Mud and stones must be kept out of a wheel hub's open end, which holds the axle's nut or screw. The hub ends in a flat ring, 53.8 mm outside and 36 mm inside, with three M3 threads, 8 mm deep, evenly spaced on a 47 mm circle about the axle.

A wheel with a 54 mm centre bore has to come off over the closed hub, so that yard staff can change it without opening the bearings' fastening. The end stands 9 mm proud of the wheel's disc but 40 mm inside the rim's outer edge, so kerbs can't reach it, though boots and stones can. 800 a year are needed.

A flat disc is enough, because the hub's own end is flat and wide. It is laser-cut from 1.5 mm 5052-H32, which doesn't rust when stones chip its paint, and it needs no forming tool.

The diameter has narrow limits. It must be under 54 mm for the wheel to pass, yet the screws' heads, 5.7 mm wide on the 47 mm circle, reach out to 52.7 mm. The disc's holes also let it sit 0.2 mm off centre. At 53.5 mm it would then stand 0.05 mm past the hub's 53.8 mm edge and could catch the rim. At 53.3 mm it stays 0.05 mm inside that edge even then, and still supports the heads fully.

Three 3.4 mm holes clear the M3 screws. Through 1.5 mm of sheet, an 8 mm screw still has 6.5 mm in the hub's thread. The disc overlaps the open end by almost 9 mm all round, so mud has a long way to creep even without a gasket.

The model, in CadQuery:

```python
"""Hub cap."""

import math
import cadquery as cq

CAP_D = 53.3  # stays inside the hub's 53.8 edge, even 0.2 off centre
CAP_T = 1.5
CAP_CIRCLE = 47


def ring_of(diameter, count=3, start=90):
    return [(diameter / 2 * math.cos(a), diameter / 2 * math.sin(a)) for a in (math.radians(start + 360 * k / count) for k in range(count))]


CLEAR = {3: 3.4, 4: 4.5, 5: 5.5, 6: 6.6, 8: 9}

cap = (
    cq.Workplane("XY")
    .circle(CAP_D / 2)
    .pushPoints(ring_of(CAP_CIRCLE))
    .circle(CLEAR[3] / 2)
    .extrude(CAP_T)
)

result = cap
```
